- Job: push any chain link that sticks to the load sheave out of it, so that the chain cannot wrap round and jam.
- Datum: the sheave axis, with the stripper directly below it.
- Sheave: 45 mm radius at the rim. A central groove, 13 mm wide, goes down to 20 mm radius; every second link runs in it on edge, its inner side 21.8 mm from the axis.
- Side plates: inner faces 24 mm each side of the groove's centre, 6 mm thick. Each has a slot 7.4 mm wide, from 45.8 to 53.7 mm below the axis.
- A 14 mm stay bolt crosses 65 mm below the axis.
- Covers lie against the plates outside.
- Knocks and rubbing from hardened chain; no steady load.
- 6,000 a year.

A flat T does the whole job, so the part is blanked from 7 mm sheet in one outline.

The stem is a tongue 10 mm wide that reaches up into the groove to 21.5 mm from the axis. It clears the groove by 1.5 mm at the sides and the floor, so it never touches the sheave but still reaches just under any link that stays in.

The crossbar starts 46 mm below the axis, 1 mm clear of the rim, and is 11.5 mm deep. That ends it 0.5 mm above the stay bolt. Its ends step down to tabs 7.5 mm high, which enter the plate slots and stop 0.5 mm short of the outer faces. The shoulders leave 0.3 mm to each plate. Once the frame is closed the piece is trapped and needs no screw.

Chain would wear soft steel, so it is 20MnCr5, case-hardened over a tough core that takes the knocks. The tongue's corners are rounded by 3 mm where links slide off.

The model, in CadQuery:

```python
"""Stripper. x runs along the sheave axis from the groove's centre, and y up; one face lies on z = 0, so the sheave axis is at y = 0, z = 3.5."""

import cadquery as cq

PLAY = 0.3
SHEAVE_GROOVE_R = 20
SHEAVE_GROOVE_W = 13
PLATE_T = 6
INNER_Z = 24
OUTER_Z = INNER_Z + PLATE_T
STRIPPER_T, STRIPPER_TOP, STRIPPER_TAB, STRIPPER_BAR = 7, -46, 7.5, 11.5


def mirrored(half):
    """Corners of the right half, followed by those of the left."""
    return half + [(-x, *rest) for x, *rest in half[::-1] if x]


tongue, tip, tab, bar = SHEAVE_GROOVE_W / 2 - 1.5, -SHEAVE_GROOVE_R - 1.5, STRIPPER_TOP - STRIPPER_TAB, STRIPPER_TOP - STRIPPER_BAR

# corners (x, y, radius)
corners = mirrored([
    (tongue, tip, 3),
    (tongue, STRIPPER_TOP, 2),
    (OUTER_Z - 0.5, STRIPPER_TOP, 1),
    (OUTER_Z - 0.5, tab, 1),
    (INNER_Z - PLAY, tab, 0.3),
    (INNER_Z - PLAY, bar, 1),
])

stripper = cq.Workplane("XY").polyline([(x, y) for x, y, r in corners]).close().extrude(STRIPPER_T)
for x, y, r in corners:
    stripper = stripper.edges(cq.selectors.NearestToPointSelector((x, y, STRIPPER_T / 2))).fillet(r)

result = stripper
```
